Design the magnetic pointer of a dry pocket compass. Its datum is the tip of the pivot it balances on. A brass hub of 0.61 g, centre of gravity 1.4 mm below the tip, has its flat underside 3.1 mm below the tip; a 3.5 mm neck goes down through the needle and is flared beneath to 4.2 mm. The dial's shortest marks start 27 mm from the axis. At needle height the dial's sloping wall is 31 mm out, and the dial's floor lies 7.9 mm below the tip. The needle may lean 7 degrees and must touch nothing. It turns in a horizontal field of only 20 microtesla, while a downward field of about 36 microtesla pulls its north end down. It should float level, with clearly pointed ends. The run is 20,000 a year.

The needle must hold its magnetism and weigh little, so I blank it from 0.4 mm hardened spring steel strip, plate it and magnetise it. At 56.5 mm long its tips pass over the start of the marks and stay more than 2 mm inside the dial's wall. Leaning 7 degrees, a tip drops 3.5 mm and clears the floor by about 0.9 mm.

The blade is 3.8 mm wide and tapers from about 14 mm out to tips of 0.3 mm radius. A 7.4 mm eye leaves 1.9 mm of metal round the 3.55 mm hole, enough to stake the hub's neck against.

The blade weighs 0.55 g and lies 3.3 mm below the pivot's tip. With the hub, the centre of gravity comes more than 2 mm below the tip, so the needle levels itself. I set the blade 0.3 mm toward south of the hole, which I estimate balances the 36 microtesla.

CAD program (CadQuery, mm):

```python
"""Needle. North is along +x. The origin is on the hole's axis at the underside, 3.5 mm below the pivot's tip."""

import cadquery as cq

RIVET_PLAY = 0.1  # on diameter; the hole over the hub's neck takes half of it
NEEDLE_L, NEEDLE_W, NEEDLE_T, NEEDLE_EYE = 56.5, 3.8, 0.4, 7.4
NEEDLE_TAPER, NEEDLE_TIP_R = 14, 0.3
NEEDLE_DIP = 0.3  # the blade is set toward south, against the field's pull down on its north end
NEEDLE_BLEND, NEEDLE_ROOT_R = 60, 0.5
HUB_NECK_D = 3.5

tip = NEEDLE_L / 2
blade = (
    cq.Workplane("XY")
    .polyline([
        (-NEEDLE_TAPER, -NEEDLE_W / 2), (NEEDLE_TAPER, -NEEDLE_W / 2),
        (tip, -NEEDLE_TIP_R), (tip, NEEDLE_TIP_R),
        (NEEDLE_TAPER, NEEDLE_W / 2), (-NEEDLE_TAPER, NEEDLE_W / 2),
        (-tip, NEEDLE_TIP_R), (-tip, -NEEDLE_TIP_R),
    ])
    .close()
    .extrude(NEEDLE_T)
    .edges("|Z and (not (<X or >X))").fillet(NEEDLE_BLEND)
    .edges("|Z and (<X or >X)").fillet(NEEDLE_TIP_R)
)

eye = cq.Workplane("XY").circle(NEEDLE_EYE / 2).extrude(NEEDLE_T)
needle = (
    blade.translate((-NEEDLE_DIP, 0, 0))
    .union(eye)
    .edges("|Z")
    .edges(cq.selectors.BoxSelector(
        (-NEEDLE_EYE / 2, -NEEDLE_EYE / 2, 0), (NEEDLE_EYE / 2, NEEDLE_EYE / 2, NEEDLE_T)
    ))
    .fillet(NEEDLE_ROOT_R)
    .faces(">Z").workplane(origin=(0, 0, 0))
    .hole(HUB_NECK_D + RIVET_PLAY / 2)
)

result = needle
```
